Each drive wheel of a small towing vehicle moves up and down on a vertical linear rail. This part carries the rail and stands on the vehicle's welded base plate, to which the rail must be square.

Requirements, with z from the plate's top and y from the rail's seat, inward negative:
- Rail: 20 wide, 100 long, centred at z = 51. Two M5 screws, 60 apart, reach 11 behind the seat.
- Base plate: 6 thick, reachable from below.
- A frame wall stands at y = −79, and its flange overhangs at z = 107.
- Loads through the rail: up to 18 N m about either horizontal axis, and 210 N fore and aft, acting 36 below the plate's top and 66.5 outward of the rail's seat.
- It must go back in the same place after removal.
- Indoors, 400 a year.

The rail must stand square to the base plate, and stay so after the part has been off. I mill the column from 6061 flat bar: first the foot with its holes, then the rail's seat square to that foot.

It is 50 × 70 × 100 mm. The rail lies in a groove 20.2 wide and 1 deep. Held against one flank while its screws are tightened, it stands upright without a gauge; left free, it could lean 0.2 over its length. Two M5 threads, 15 deep from the groove's floor, take its screws at z = 21 and 81.

Four M6 threads in the foot, at 32 × 48, are reached from below. The worst moment across the short side is 18 + 210 × 0.036 = 25.6 N m, so two screws share 800 N. The 210 N also acts 100.5 out from the foot's middle and twists it with 21 N m. Twist and push together ask at most 235 N of grip at each screw, or 1.6 kN of tension at a friction of 0.15, and a tightened M6 gives well over that. Two 5.05 mm dowel holes, 48 apart, bring the column back to the same place.

The 70 mm depth leaves 10 to the wall, and the top stays 7 under the flange. Aluminium keeps a solid block of this size below 1 kg.

The model, in build123d:

```python
"""Guide column. Milled by itself, then dowelled and bolted to the welded frame. It stands on z = 0, and the rail's groove faces +y. y = 0 is the middle of the block, so the rail's seat lies at y = 34."""

from build123d import *

SKIRT_Z = 30
BASE_T = 6
FLOOR = SKIRT_Z + BASE_T
SLIDE_Z = 87
SLIDE_SEAT = 1
SLIDE_PLAY = 0.2
SLIDE_RAIL = (100, 20, 17.5)
SLIDE_PITCH = 60
COLUMN, COLUMN_SCREWS, COLUMN_DOWELS, COLUMN_TAP, COLUMN_DOWEL_DEPTH = (50, 70, 100), (32, 48), 48, 16, 12
GUIDE_DOWEL_HOLE = 5.05
SIDES = (-1, 1)  # the two ways from a middle
PITCH = {3: 0.5, 4: 0.7, 5: 0.8, 6: 1, 8: 1.25, 10: 1.5, 22: 1.5}


def grid(dx, dy, x=0, y=0):
    """The four corners of a rectangle of holes."""
    return [(x + i * dx / 2, y + j * dy / 2) for i in SIDES for j in SIDES]


SLIDE_HOLES = [end * SLIDE_PITCH / 2 for end in SIDES]

with BuildPart() as column:
    with BuildSketch():
        Rectangle(*COLUMN[:2])
        with Locations((0, COLUMN[1] / 2)):
            Rectangle(SLIDE_RAIL[1] + SLIDE_PLAY, 2 * SLIDE_SEAT, mode=Mode.SUBTRACT)
    extrude(amount=COLUMN[2])
    with Locations(*[Location((0, COLUMN[1] / 2, SLIDE_Z - FLOOR + z), (-90, 0, 0)) for z in SLIDE_HOLES]):
        Hole(5 / 2, COLUMN_TAP)
        Hole((5 - PITCH[5]) / 2, COLUMN_TAP + 3)
    with Locations(Rot(180, 0, 0)):
        with Locations(*grid(*COLUMN_SCREWS)):
            Hole(6 / 2, COLUMN_TAP)
            Hole((6 - PITCH[6]) / 2, COLUMN_TAP + 3)
        with GridLocations(0, COLUMN_DOWELS, 1, 2):
            Hole(GUIDE_DOWEL_HOLE / 2, COLUMN_DOWEL_DEPTH)

result = column.part
```
